- Lets a learner read the height of a machine's vertical slide by eye, to about 1 mm. It isn't used for control.
- It is fixed to the side of the slide's base: a flat band of bare aluminium, 455 mm long and 24.5 mm wide.
- The moving carriage passes beside the band, 4.5 mm beyond its edge, and serves as the pointer. It travels 250 mm and is 108 mm long; either of its ends may be read.
- No holes may be made in the band, since guide parts lie behind it.
- Wiped with damp cloths; dry room otherwise. One a machine, 100 a year.

Reading to 1 mm needs marks every 2 mm and an eye for the middle. I put a short tick, 3 mm, at every 2 mm and a long one, 8 mm, at every 10 mm. They start 1 mm from one edge, and that edge goes next to the carriage, so the eye has little gap to cross.

The carriage's two ends sweep 250 + 108 = 358 mm between them. The scale is 440 mm long on a 444 mm strip, which covers that and still fits the band. The strip is 14 mm wide.

It is 0.8 mm stainless steel 304, which stands wiping without a coat. The laser engraves the ticks 0.15 mm wide and 0.3 mm deep, then cuts the strip free in the same clamping, so marks and edges agree. Half a millimetre of steel remains under the ticks. With no holes allowed, it is glued on. There are no numerals: learners count from the long ticks.

The part in build123d (millimetres):

```python
"""Rule."""

from build123d import *

RULE_W = 14
RULE_T = 0.8
RULE_MARGIN = 2
RULE_SCALE = 440
TICK_PITCH, TICKS_A_MARK, SHORT_TICK, LONG_TICK, TICK_MARGIN, TICK_W, TICK_DEPTH = 2, 5, 3, 8, 1, 0.15, 0.3


def block(xs, ys, zs, mode=Mode.ADD):
    """A box between the given coordinates."""
    with Locations((min(xs), min(ys), min(zs))):
        Box(*(max(v) - min(v) for v in (xs, ys, zs)), align=Align.MIN, mode=mode)


def rule_ticks():
    """Place and length of each tick."""
    return [(RULE_MARGIN + n * TICK_PITCH, SHORT_TICK if n % TICKS_A_MARK else LONG_TICK) for n in range(RULE_SCALE // TICK_PITCH + 1)]


with BuildPart() as rule:
    block((0, RULE_SCALE + 2 * RULE_MARGIN), (0, RULE_W), (0, RULE_T))
    with BuildSketch(Plane.XY.offset(RULE_T)):
        for length in {length for _, length in rule_ticks()}:
            with Locations(*((x, TICK_MARGIN) for x, own in rule_ticks() if own == length)):
                Rectangle(TICK_W, length, align=(Align.CENTER, Align.MIN))
    extrude(amount=-TICK_DEPTH, mode=Mode.SUBTRACT)

result = rule.part
```
